- Nine equal chambers, stacked at a 21 mm pitch, form the pressure casing of a hanging coolant pump.
- Datum: the plane where a chamber rests on the one below.
- Joint: the pump head enters the top chamber with a spigot of 77.5 mm diameter, 6.9 mm long, under a flat shoulder. Chambers must join each other the same way. A 77 x 2 mm O-ring seals each joint.
- Floor: an impeller eye, 30 mm outside, turns in its opening. A loose ring, 37 mm outside, lies round the eye on the floor.
- A 76 mm guide plate, fixed under the next chamber, enters from above. Coolant rises round its edge.
- Outside: two straps, 19 x 2 mm, run down the stack, and all must pass a 100 mm hole.
- Loads: 1.8 bar inside, 0.6 bar on a working floor, 2,000 N of strap force.
- Emulsion, 5 to 60 °C.
- 72,000 a year.

With 72,000 a year, one set of drawing tools pays. Each chamber is 0.8 mm 304 sheet, drawn in three steps and pierced; then its rim is curled inward on a stop that sets the pitch.

- **Joint:** the 77.5 mm spigot enters a 77.7 mm rim, 0.1 mm a side, so the stack centres itself. The flat shoulder sits on the curl's crown, metal to metal. The curl ends in a cone, 35 degrees from the axis, which leads the spigot in and squeezes the O-ring.
- **Wall:** 87 mm outside leaves 4.7 mm round the guide plate for the flow. Over the straps' corners the stack measures 93 mm.
- **Floor hole:** 31.5 mm clears the eye and still carries the loose ring.
- **Stress:** pressure gives 0.18 × 43 / 0.8 = 10 MPa. The straps put 2,000 / (2π × 42) = 7.6 N/mm on the crown, 1.2 mm inside the wall's middle, so bending is 6 × 7.6 × 1.2 / 0.8² = 85 MPa. The floor under 0.6 bar is still to be tested.

CAD program (CadQuery, mm):

```python
"""Chamber. z = 0 is the underside of its floor; the brief's datum, where it rests on the chamber below, is at z = 6.9."""

from math import cos, radians, sin, tan
import cadquery as cq

STACK_R = 43.5
PITCH = 21
CHAMBER_T = 0.8
NEST_R, NEST_DEPTH, NEST_PLAY, FLOOR_HOLE = 38.75, 6.9, 0.1, 31.5  # spigot and flat shoulder that nest in the rim below
CURL_LEAN = 35


def curled_rim(t, top):
    """Section corners of a rim that is curled inward: its crown carries the next chamber, and its end centres that one's spigot."""
    lean = radians(CURL_LEAN)
    half = t / 2
    apex_x, apex_y = STACK_R - half, top - 2 * t + 1.5 * t / tan(lean / 2)
    end_x = NEST_R + NEST_PLAY + half * cos(lean)
    end_y = apex_y - (apex_x - end_x) / tan(lean)
    miter = half / tan(lean / 2)
    return [
        (apex_x + half, apex_y + miter),
        (end_x - half * cos(lean), end_y + half * sin(lean)),
        (end_x + half * cos(lean), end_y - half * sin(lean)),
        (apex_x - half, apex_y - miter),
    ]


t = CHAMBER_T
bend = CHAMBER_T

crown_out, end_out, end_in, crown_in = curled_rim(t, NEST_DEPTH + PITCH)

# Section corners with their radii: floor, spigot, flat shoulder, wall and curled rim
corners = [
    ((FLOOR_HOLE / 2, 0), 0),
    ((NEST_R, 0), bend + t),
    ((NEST_R, NEST_DEPTH), bend),
    ((STACK_R, NEST_DEPTH), bend + t),
    (crown_out, bend + t),
    (end_out, 0),
    (end_in, 0),
    (crown_in, bend),
    ((STACK_R - t, NEST_DEPTH + t), bend),
    ((NEST_R - t, NEST_DEPTH + t), bend + t),
    ((NEST_R - t, t), bend),
    ((FLOOR_HOLE / 2, t), 0),
]

points = [point for point, _ in corners]
section = cq.Sketch().polygon(points + points[:1])
for (x, y), radius in corners:
    if radius:
        section = section.reset().vertices(cq.selectors.NearestToPointSelector((x, y, 0))).fillet(radius)
section.reset()

result = cq.Workplane("XZ").placeSketch(section).revolve(360, (0, 0, 0), (0, 1, 0))
```
